Two gas springs hold up the hood of a machine. Each has an eye at both ends, and this part is the pivot that an eye turns on.

- Eye: steel, 8 mm bore, 10 mm wide, 18 mm outside. Its middle must stand 10.5 mm from the flat wall that carries it.
- The wall has an M5 thread on the pivot's axis. At the upper eye it is a clinch nut behind a 6.4 mm hole. At the lower eye it is a rivet nut, whose 10 mm flange stands 1 mm proud; there the 10.5 mm counts from the flange. The screw has a 9.5 mm head.
- The eye must turn freely with the screw fully tight, through up to about a quarter turn each time the hood opens.
- Force: 150 N, across the pivot.
- Indoors, no regular greasing.
- The same part serves upper and lower eyes: 600 a year.

A tight screw and a free eye call for a spacer that takes the clamping force itself. The journal is 10.4 mm long for a 10 mm eye, so the screw's head stops on the journal and leaves the eye 0.4 mm of end play. A collar 5.3 mm thick keeps the eye's middle 10.5 mm from the wall.

The brass journal does not stand the full torque of an M5 screw. At 6 N m the screw pulls with 6 / (0.2 x 0.005) = 6000 N, and on the journal's end, a ring of 20 mm², that is 300 MPa. C360 bar is sure to bear only about 170 MPa, so the journal could swell and grip the eye. The assembly drawing therefore limits the screw to 2.5 N m, set with a torque driver: 2500 N and 125 MPa. That still holds the collar flat, since 150 N at 10.5 mm needs only about 1000 N.

The journal is 7.94 mm in the 8 mm bore, which is free enough to swing. Pressure is low, 150 / (8 x 10) = 1.9 MPa, and brass runs dry against the steel eye without seizing. C360 also turns cleanly.

The collar is 11.5 mm across and the bore 5.3 mm, for the M5 screw. The journal's end has a 0.3 mm lead-in for the eye. All of it is turned from bar, parted off and faced.

CAD program (OpenSCAD, mm):

```openscad
// Upper strut bush.

$fn = 96;

HALF = 400;  // half the width
SHEET = 1.5;
TUBE = 50;
RIVET_NUT_FLANGE = 1;  // height of the M5 rivet nut's flange
OUT_X = HALF - SHEET;
IN_X = OUT_X - TUBE;
STRUT_X = 337;
STRUT_EYE = 10;
STRUT_PIN = 8;
STRUT_POST_X = IN_X - RIVET_NUT_FLANGE;
STRUT_COLLAR = STRUT_POST_X - STRUT_X - STRUT_EYE / 2 - 0.2;
BUSH_BORE = 5.3;

// A pin for an M5 screw: a collar, and a journal of 8 with a lead-in.
module bush(collar, journal, length) {
    bore = BUSH_BORE / 2;
    rotate_extrude()
        polygon([
            [bore, 0],
            [5.75, 0],
            [5.75, collar],
            [journal / 2, collar],
            [journal / 2, collar + length - 0.3],
            [journal / 2 - 0.3, collar + length],
            [bore, collar + length]
        ]);
}

bush(STRUT_COLLAR, STRUT_PIN - 0.06, STRUT_EYE + 0.4);  // of brass: its screw is tightened to 2.5 N m, no more
```
